- First gear of a toy's drive: it takes a small motor's turning to a wheel at a third of the speed.
- Motor shaft: 1.0 mm across, 6 mm long from the motor's front face (the datum), with knurled ridges 1.06 mm across from 3.4 to 5.7 mm. A nose on the motor stands out 0.7 mm.
- Mating wheel: 30 teeth, module 0.4, 20 degrees, profile shift -0.3, on a centre 8.05 mm away. Its teeth lie from 3.4 to 5.4 mm, and float 0.15 mm either way.
- The motor is fitted with this gear already on it, through a hole of 5.6 mm.
- 7,000 rpm; 0.14 mN m from the stalled motor, and 1.5 mN m when a child shoves the toy.
- 100,000 a year, running dry or with a trace of grease.

A third of the speed against 30 teeth means 10 teeth here. So few would be badly undercut, so I shift the profile by +0.3, which matches the wheel's -0.3 and thickens the teeth.

The tip circle is then 5.08 mm, which passes the 5.6 mm hole with a quarter of a millimetre to spare all round. The shove gives 1.5 / 2 = 0.75 N at the pitch radius, a light load. Acetal suits the speed, since it runs quietly with little grease, and it moulds well at this size.

The gear is 3 mm long and sits flush with the shaft's end, from 3 to 6 mm. That covers the wheel's face with its float, and leaves 2.3 mm to the motor's nose.

The bore is 0.97 mm, so the knurl's ridges bite in by 0.09 mm on the diameter and carry the torque. A cone at the motor's end of the bore guides the shaft in.

CAD program (CadQuery, mm):

```python
"""Motor pinion. Its end toward the motor lies at z = 0, 3 mm in front of the motor's front face, and z runs away from the motor."""

import math
import cadquery as cq

LEAD_IN = 0.3
GEAR_MODULE = 0.4
PRESSURE_ANGLE = 20
PINION_TEETH = 10
SHIFT = 0.3
ROOT_FILLET = 0.3 * GEAR_MODULE
PINION_ADDENDUM = 1.05
DEDENDUM = 1.3
PINION_L, PINION_BORE = 3.0, 0.97


def tan(degrees):
    return math.tan(math.radians(degrees))


def polar(radius, degrees):
    return radius * math.cos(math.radians(degrees)), radius * math.sin(math.radians(degrees))


def seat(d, depth, mouth=LEAD_IN):
    """A straight hole with a lead-in at its mouth."""
    return (
        cq.Workplane("XZ")
        .polyline([(0, 0), (d / 2 + mouth * tan(30), 0), (d / 2, mouth), (d / 2, depth), (0, depth)])
        .close()
        .revolve(360, (0, 0), (0, 1))
    )


def gear(teeth, shift, addendum, length):
    """Involute teeth, with radial flanks under the base circle."""
    angle, pitch_r = math.radians(PRESSURE_ANGLE), GEAR_MODULE * teeth / 2
    base_r, tip_r, root_r = pitch_r * math.cos(angle), pitch_r + GEAR_MODULE * (addendum + shift), pitch_r - GEAR_MODULE * (DEDENDUM - shift)

    def half_angle(radius):
        roll = math.acos(min(base_r / radius, 1))
        return math.degrees((math.pi / 2 + 2 * shift * math.tan(angle)) / teeth + math.tan(angle) - angle - math.tan(roll) + roll)

    radii = [base_r + (tip_r - base_r) * step / 4 for step in range(5)]
    pitch = 360 / teeth
    outline = cq.Workplane("XY").moveTo(*polar(root_r, -half_angle(base_r)))
    for tooth in range(teeth):
        centre = tooth * pitch
        outline = (
            outline.lineTo(*polar(base_r, centre - half_angle(base_r)))
            .spline([polar(radius, centre - half_angle(radius)) for radius in radii[1:]], includeCurrent=True)
            .threePointArc(polar(tip_r, centre), polar(tip_r, centre + half_angle(tip_r)))
            .spline([polar(radius, centre + half_angle(radius)) for radius in radii[-2::-1]], includeCurrent=True)
            .lineTo(*polar(root_r, centre + half_angle(base_r)))
            .threePointArc(polar(root_r, centre + pitch / 2), polar(root_r, centre + pitch - half_angle(base_r)))
        )
    return (
        outline.close()
        .extrude(length)
        .edges("|Z")
        .filter(lambda e: math.isclose(math.hypot(e.Center().x, e.Center().y), root_r, abs_tol=1e-4))
        .fillet(ROOT_FILLET)
    )


def make_motor_pinion():
    return gear(PINION_TEETH, SHIFT, PINION_ADDENDUM, PINION_L).cut(seat(PINION_BORE, PINION_L))


result = make_motor_pinion()
```
